The last wheel of a toy's gear train turns the crank shaft that moves both legs. Measure from the toy's middle, in mm, outward along the shaft.

It is driven by an 8-tooth pinion of module 0.4, profile shift +0.45, on an axis 7.6 away; the pinion's teeth run from 1.55 to 3.65. The stage ratio is 3.75. The shaft is 2.0 across with a flat that leaves 1.6, and the gear must turn with it without slipping. The gearbox lid has its inner face at 3.9, and from there outward to 8.0 a bore round the shaft that widens from 4.11 to 4.2. A crank pressed on the same shaft stops where its blind bore meets the shaft's end. It then begins at 5.5, and this gear should butt on it.

Speed is 51 rpm. Torque reaches 6.5 mN·m when the motor stalls. It runs without oil, indoors or in the sun. 100,000 a year.

The ratio gives 30 teeth, and the pinion's shift calls for -0.45 here to keep the 7.6 mm centres. Acetal suits dry running both on the teeth and in the lid's bore, and moulding forms teeth and D-shaped bore together.

The teeth are 1.3 mm wide, inside the pinion's 2.1. At stall they carry 6.5 / 6 = 1.1 N, about 15 MPa at the root with the load at the tip.

A hub of 4.0 mm runs out from 2.2 to 5.5 mm. It does three jobs: it is part of the shaft's journal in the lid, its end butts on the crank, which keeps the gear from moving outward, and it gives the bore 3.3 mm of length on the shaft. The bore is 0.02 mm tight on the round, and the flat carries the torque. Chamfers at hub and bore help both on. The gate's scar is sunk in a dimple in the wheel's back.

CAD program (CadQuery, mm):

```python
"""Output gear. Z = 0 is the wheel's back, 2.2 from the toy's middle, and Z points outward.

Its hub butts on the crank, whose blind bore stops on the shaft's end.
"""

import math
import cadquery as cq

GAP = 0.1  # seats, on each side
FLOAT = 0.15  # faces that slide past each other, on each side
SHAFT_GRIP = 0.02  # acetal hub on the shaft, on the diameter
LEAD = 0.3  # lead-in chamfers
MODULE = 0.4
WHEEL_TEETH = 30
SHIFT, BACKLASH = 0.45, 0.08
WHEEL_FORM = (WHEEL_TEETH, -SHIFT, 1.0)
WHEEL_W = 1.2
PINION_W = 2.1
THRUST = 0.3
GATE_R, DIMPLE_D, DIMPLE_DEPTH = 3.5, 2.0, 0.35
STAGE_PITCH = (THRUST + WHEEL_W + PINION_W + GAP) / 2
CASE_HALF = 5.0
CASE_WALL = 1.1
SHAFT_D = 2.0
SHAFT_FLAT = 0.4
JOURNAL_D = 4.0
JOURNAL_START = 5.5


def polar(length, angle):
    return (length * math.cos(math.radians(angle)), length * math.sin(math.radians(angle)))


CASE_IN = CASE_HALF - CASE_WALL
FIRST_WHEEL = FLOAT + GAP + THRUST - CASE_IN
OUTPUT_Z = FIRST_WHEEL + 3 * STAGE_PITCH


def peg(diameter, length, lead=LEAD):
    """A round peg along Z with a lead-in at its tip."""
    return cq.Workplane("XY").circle(diameter / 2).extrude(length).faces(">Z").edges().chamfer(lead)


def socket(diameter, depth, lead=LEAD):
    """The room of a hole along Z with a lead-in at its mouth."""
    r = diameter / 2
    return (
        cq.Workplane("XZ")
        .polyline([(0, 0), (r + lead, 0), (r, lead), (r, depth), (0, depth)])
        .close()
        .revolve(360, (0, 0), (0, 1))
    )


def shaft_socket(depth):
    """The room of a D-shaped hole along Z, with a lead-in; its flat lies toward Y."""
    flat = SHAFT_D / 2 - SHAFT_FLAT
    beyond_flat = (
        cq.Workplane("YZ")
        .polyline([(flat + LEAD, 0), (flat, LEAD), (flat, depth), (SHAFT_D, depth), (SHAFT_D, 0)])
        .close()
        .extrude(SHAFT_D, both=True)
    )
    return socket(SHAFT_D - SHAFT_GRIP, depth).cut(beyond_flat)


def teeth(count, shift, addendum):
    """Involute teeth of 20 degrees; one tooth lies on X."""
    pressure, pitch = math.radians(20), MODULE * count / 2
    base, tip, root = pitch * math.cos(pressure), pitch + MODULE * (addendum + shift), pitch - MODULE * (1.25 - shift)
    involute = lambda a: math.tan(a) - a
    thickness = MODULE * (math.pi / 2 + 2 * shift * math.tan(pressure)) - BACKLASH / 2
    half = lambda r: math.degrees(thickness / (2 * pitch) + involute(pressure) - involute(math.acos(min(base / r, 1))))
    middle = base + 0.4 * (tip - base)
    sketch = cq.Workplane("XY").moveTo(*polar(root, -half(base)))
    for k in range(count):
        at = 360 * k / count
        sketch = (
            sketch.lineTo(*polar(base, at - half(base)))
            .threePointArc(polar(middle, at - half(middle)), polar(tip, at - half(tip)))
            .threePointArc(polar(tip, at), polar(tip, at + half(tip)))
            .threePointArc(polar(middle, at + half(middle)), polar(base, at + half(base)))
            .lineTo(*polar(root, at + half(base)))
            .threePointArc(polar(root, at + 180 / count), polar(root, at + 360 / count - half(base)))
        )
    return sketch.close()


def gate_dimple():
    """The gate's scar lies sunk in the wheel's back, between hub and teeth."""
    return cq.Workplane("XY").center(GATE_R, 0).circle(DIMPLE_D / 2).extrude(DIMPLE_DEPTH, taper=20)


length = JOURNAL_START - OUTPUT_Z
result = (
    teeth(*WHEEL_FORM)
    .extrude(WHEEL_W + GAP)
    .union(peg(JOURNAL_D, length))
    .cut(gate_dimple())
    .cut(shaft_socket(length))
)
```
